Your part holds a drone's folding arm. Datum: the pivot axis, along y; x points outboard, z up.

- Body plates lie at z = ±12 and end at x = −7. Each has M2.5 clearance holes at x = −35.5 and −17, y = ±12.5.
- Pivot: 4 mm shoulder screw, 30 mm shoulder.
- The arm's two ears measure 19.8 mm over their washers and cover y = 7 to 9.4 each side. Their stop face rests at z = −7, x = −10 to −7. Folded 90° down, it rests at x = −7.
- A 4 h8 cross pin locks the arm at x = −11, sliding on a level land 9.48 ±0.02 mm above the stop face. It retracts 6 mm inboard against a 3.8 mm spring, 20 mm long when shut, on a 2 mm guide rod.
- Four wires pass below the pivot, through a 10 mm grommet at z = −5.
- Load: 34 N up at x = 312.
- Outdoors; 900 a year.

Thrust gives 34 × 0.312 = 10.6 N m. With the ears bearing about 8.6 mm behind the pivot, the ledge takes 1.23 kN and the pivot 1.27 kN. I mill the bracket from 7075-T6.

Two 5 mm cheeks stand 20 mm apart, which leaves 0.2 mm for the ears. Pivot pressure is 1,270 / (2 × 4 × 5) = 32 MPa. The bore is reamed through both cheeks at once.

The floor between them, at z = −7, is the thrust ledge; its end face at x = −7 stops the folded arm. A 13 mm channel for the wires runs between the ears' seats, so it takes nothing from them.

The pin's slot is level, like the land, so the pin cannot wedge. Its top is 13.53 ±0.02 mm above the ledge, which leaves the pin 0.01 to 0.11 mm. The 6 mm back wall seats the spring and has a 2.2 mm hole for the guide rod.

CAD program (FreeCAD, mm):

```python
"""Hinge bracket."""

import math

import FreeCAD as App
import Part
from FreeCAD import Vector

LEAD_IN, FORK_LEAD_IN = 0.3, 0.4
GAP = 24
PIVOT_D = 4
PIVOT_SEAT = PIVOT_D
BRACKET_BACK, BRACKET_WALL, BRACKET_HALF, BRACKET_INSIDE = -39, 6, 15, 10
STOP = 7  # the ledge that takes the thrust lies this far under and behind the pivot
BRACKET_SIDE = [(BRACKET_BACK, -GAP / 2), (-STOP, -GAP / 2), (-STOP, -STOP, 2.5), (STOP, -STOP, 6.9), (STOP, 8), (3, GAP / 2), (BRACKET_BACK, GAP / 2)]
BRACKET_SCREWS = [(x, y) for x in (-35.5, -17) for y in (-12.5, 12.5)]
BRACKET_WINDOW = (-26.5, 0, 9, 13)  # x, z, length, height
BRACKET_CORNER, BRACKET_THREAD = 3.5, 6.5
WIRE_CHANNEL, WIRE_FLOOR, WIRE_HOLE = 13, -10.5, (-5, 10)  # hole: z, diameter
LOCK_X, LOCK_Z, LOCK_D, LOCK_TRAVEL = -11, 4.5, 4, 6  # the spring holds the pin against the end of its slot
LOCK_SLOT_W = LOCK_D + 0.06
GUIDE_HOLE = 2.2
X, Y, Z = Vector(1, 0, 0), Vector(0, 1, 0), Vector(0, 0, 1)
SIDES = (-1, 1)


def outline(corners):
    """A closed face through corners (x, y) or (x, y, radius)."""
    points = [Vector(corner[0], corner[1], 0) for corner in corners]
    bends = []  # start, middle and end of each corner
    for i, (x, y, *radius) in enumerate(corners):
        start = middle = end = points[i]
        if radius:
            r = radius[0]
            before = (points[i - 1] - points[i]).normalize()
            after = (points[(i + 1) % len(points)] - points[i]).normalize()
            half_angle = before.getAngle(after) / 2
            reach = r / math.tan(half_angle)
            start, end = points[i] + before * reach, points[i] + after * reach
            middle = points[i] + (before + after).normalize() * (r / math.sin(half_angle) - r)
        bends.append((start, middle, end))
    edges = []
    for i, (start, middle, end) in enumerate(bends):
        edges.append(Part.LineSegment(bends[i - 1][2], start).toShape())
        if len(corners[i]) > 2:
            edges.append(Part.Arc(start, middle, end).toShape())
    return Part.Face(Part.Wire(edges))


def across(face):
    """Stand a side view up in XZ and extrude it over the full width."""
    side = face.rotated(Vector(0, 0, 0), X, 90).translated(Y * BRACKET_HALF)
    return side.extrude(Y * (-2 * BRACKET_HALF))


def bore(d, at, way, depth):
    return Part.makeCylinder(d / 2, depth, at, way)


def lead_in(d, at, way):
    """The chamfer at the mouth of a bore."""
    return Part.makeCone(d / 2 + LEAD_IN, d / 2 - LEAD_IN, 2 * LEAD_IN, at, way)


def fork_mouth(half, x):
    """The section of the chamfers that lead in between two cheeks."""
    return outline([(x, -half - FORK_LEAD_IN), (x, half + FORK_LEAD_IN), (x - 2 * FORK_LEAD_IN, half - FORK_LEAD_IN), (x - 2 * FORK_LEAD_IN, FORK_LEAD_IN - half)])


def window(x, y, length, width, corner=2):
    dx, dy = length / 2, width / 2
    return outline([(x - dx, y - dy, corner), (x + dx, y - dy, corner), (x + dx, y + dy, corner), (x - dx, y + dy, corner)])


def slot(x, y, length, width):
    r = width / 2
    dx = length / 2 - r
    a, b = Vector(x - dx, y - r, 0), Vector(x + dx, y - r, 0)
    c, d = Vector(x + dx, y + r, 0), Vector(x - dx, y + r, 0)
    return Part.Face(Part.Wire([
        Part.LineSegment(a, b).toShape(),
        Part.Arc(b, Vector(x + length / 2, y, 0), c).toShape(),
        Part.LineSegment(c, d).toShape(),
        Part.Arc(d, Vector(x - length / 2, y, 0), a).toShape(),
    ]))


inner_wall = BRACKET_BACK + BRACKET_WALL
part = across(outline(BRACKET_SIDE))
part = part.cut(across(window(*BRACKET_WINDOW)))
part = part.cut(across(slot(LOCK_X - LOCK_TRAVEL / 2, LOCK_Z, LOCK_TRAVEL + LOCK_SLOT_W, LOCK_SLOT_W)))
part = part.cut(bore(PIVOT_SEAT, Vector(0, -BRACKET_HALF, 0), Y, 2 * BRACKET_HALF))

for half, floor in ((BRACKET_INSIDE, -STOP), (WIRE_CHANNEL / 2, WIRE_FLOOR)):
    pocket = [(inner_wall, -half, BRACKET_CORNER), (2 * STOP, -half), (2 * STOP, half), (inner_wall, half, BRACKET_CORNER)]
    part = part.cut(outline(pocket).translated(Z * floor).extrude(Z * GAP))
part = part.cut(Part.makeBox(2 * STOP, 2 * BRACKET_INSIDE, 2 * GAP, Vector(-STOP, -BRACKET_INSIDE, -GAP)))
part = part.cut(fork_mouth(BRACKET_INSIDE, STOP).translated(Z * -GAP).extrude(Z * (2 * GAP)))

part = part.cut(lead_in(PIVOT_SEAT, Vector(0, BRACKET_HALF, 0), Y * -1))
part = part.cut(bore(WIRE_HOLE[1], Vector(BRACKET_BACK, 0, WIRE_HOLE[0]), X, BRACKET_WALL + BRACKET_CORNER))
part = part.cut(bore(GUIDE_HOLE, Vector(BRACKET_BACK, 0, LOCK_Z), X, BRACKET_WALL))
for x, y in BRACKET_SCREWS:
    for s in SIDES:
        part = part.cut(bore(2.5, Vector(x, y, s * GAP / 2), Z * -s, BRACKET_THREAD))

result = part.removeSplitter()
Part.show(result)
```
